Two film hinges are glued back to back to form the crank that turns a miniature camera. The distance between their films is the crank's radius, and it must be 0.223 mm. Design the layer that goes between them.

Each hinge is 0.148 mm thick with its film in the middle, and each glue joint adds 0.0125 mm. Two 0.3 mm rods run through the whole stack, 1.5 mm above and below the datum, which is the point midway between them. They align the layers and carry the camera.

The rear hinge is 1.6 mm high where it bends. Its film starts to bend 0.75 mm inward of the rods' line, and nothing may back it beyond that. A link pushes or pulls there with up to 0.067 N.

The layer must not yield or creep, since an error in radius changes every camera angle. Ten a year.

The thickness follows directly: 0.223 - 0.148 - 2 x 0.0125 = 0.05 mm. That is a standard foil, and titanium doesn't creep at so small a load. A foil of 0.1 mm would lengthen the crank by 22 % and ask that much more travel of the drive.

The shape is an upright bar with a short leg. The bar is 0.8 mm wide and 3.8 mm high, which leaves 0.2 mm of metal round the 0.4 mm rod holes. The rods have 0.1 mm of play there, and epoxy fills it.

The leg is 1.6 mm high, as the rear hinge is, and ends 0.75 mm from the rods' line. It supports the hinge right up to the bending film and no further. Slopes of 0.1 mm ease the corners between leg and bar.

It is laser-cut and stays unpainted, because both faces are bonded.

CAD program (OpenSCAD, mm):

```openscad
// Crank spacer. The datum midway between the rods is at x = 3.85, y = 0; +y is up and the leg points to -x.

$fn = 96;

skin = 0.05;
rod_d = 0.3;
play = 0.1;
rod_hole = rod_d + play;
pan_x = 2.5;
crank_flexure = 0.6;
link_h = 1.6;
crank_offset = 0.3;
spacer_t = skin;  // sets the crank's radius
crank_pivot_x = pan_x + crank_offset;
rod_x = 3.85;
rod_pitch = 3.0;
crank_bar = 0.8;
crank_h = 3.8;
crank_gusset = 0.1;

// An outline that is symmetric about x, from its upper half, left to right.
function both_sides(upper) = concat(
    [for (p = upper) [p[0], -p[1]]],
    [for (i = [len(upper) - 1 : -1 : 0]) upper[i]]
);

// The crank's upright bar with a leg of that height, which reaches inward to x.
module crank_outline(x, height) {
    inner = rod_x - crank_bar / 2;
    outer = rod_x + crank_bar / 2;
    polygon(both_sides([
        [x, height / 2],
        [inner - crank_gusset, height / 2],
        [inner, height / 2 + crank_gusset],
        [inner, crank_h / 2],
        [outer, crank_h / 2]
    ]));
}

module rod_holes() {
    for (side = [1, -1])
        translate([rod_x, side * rod_pitch / 2])
            circle(d = rod_hole);
}

linear_extrude(height = spacer_t)
    difference() {
        crank_outline(crank_pivot_x + crank_flexure / 2, link_h);
        rod_holes();
    }
```
